- First gear on a small DC motor that turns a satellite dish; 4,150 rpm, both directions, a minute or so at a time.
- Datum: the motor's front face.
- Motor shaft: 2 mm, knurled, 9 mm long.
- Mounting plate and screw heads take up the first 3.2 mm.
- Mating gear: acetal, 52 teeth, module 0.5, 20 degrees, profile shift −0.3; axis 16.25 mm away, face from 4.75 to 7.75 mm, floating 0.25 mm either way.
- Torque: 4.5 mN m running, 8 mN m at stall.
- Should run quietly; the motor sits on a house roof.
- Greased, closed case, frost to summer heat; 30,000 a year.

Speed is high and force is small here: 8 mN m at 3.25 mm radius is 2.5 N, or about 5 MPa at the tooth root on the mating gear's 3 mm face. Moulded PA6 carries that, runs more quietly than metal, and comes out of the mould finished.

The mating gear and centre distance call for 13 teeth. So few would be undercut, so the profile is shifted by +0.3, opposite to the wheel's −0.3, which keeps the standard distance.

The pinion is 5 mm long. Fitted from 3.5 to 8.5 mm, it clears the screw heads, stays on the shaft and overlaps the wheel by at least 0.5 mm at each end. The 1.93 mm bore presses onto the 2 mm knurl, so it needs no flat or screw, and 1.8 mm of nylon remains under the teeth.

The model, in build123d:

```python
"""Motor pinion. Its end toward the motor is on z = 0, 3.5 mm in front of the motor's face; z points away from the motor."""

import math
from build123d import *

def sin(a):
    return math.sin(math.radians(a))


def cos(a):
    return math.cos(math.radians(a))


def tan(a):
    return math.tan(math.radians(a))


def polar(r, a, centre=(0, 0)):
    return (centre[0] + r * cos(a), centre[1] + r * sin(a))


PINION_TEETH = 13
FINE = 0.5
SHIFT = 0.3
BACKLASH = 0.06
PINION_L = 5
PINION_BORE = 1.93
ON_BASE = (Align.CENTER, Align.CENTER, Align.MIN)


def teeth(module, count, shift=0.0, backlash=BACKLASH, addendum=1.0):
    """Involute teeth of 20 degrees, one of them on +x."""
    pitch = module * count / 2
    base, tip, root = pitch * cos(20), pitch + module * (addendum + shift), pitch - module * (1.25 - shift)
    thickness = module * (math.pi / 2 + 2 * shift * tan(20)) - backlash

    def half_angle(r):
        pressure = math.acos(min(base / r, 1))
        return math.degrees(thickness / 2 / pitch + tan(20) - math.radians(20) - math.tan(pressure) + pressure)

    start = max(base, root + 0.1 * module)
    flank = [(r, half_angle(r)) for r in (start, 0.55 * start + 0.45 * tip, tip)]
    step, edges = 360 / count, []
    for middle in (k * step for k in range(count)):
        rising, falling = [polar(r, middle - a) for r, a in flank], [polar(r, middle + a) for r, a in flank[::-1]]
        foot = flank[0][1]
        edges += [Edge.make_three_point_arc(*rising), Edge.make_three_point_arc(rising[2], polar(tip, middle), falling[0]), Edge.make_three_point_arc(*falling)]
        edges.append(Edge.make_three_point_arc(falling[2], polar(root, middle + step / 2), polar(start, middle + step - foot)))
    return Face(Wire(edges))


with BuildPart() as pinion:
    extrude(teeth(FINE, PINION_TEETH, SHIFT), PINION_L)
    Cylinder(PINION_BORE / 2, PINION_L, align=ON_BASE, mode=Mode.SUBTRACT)

result = pinion.part
```
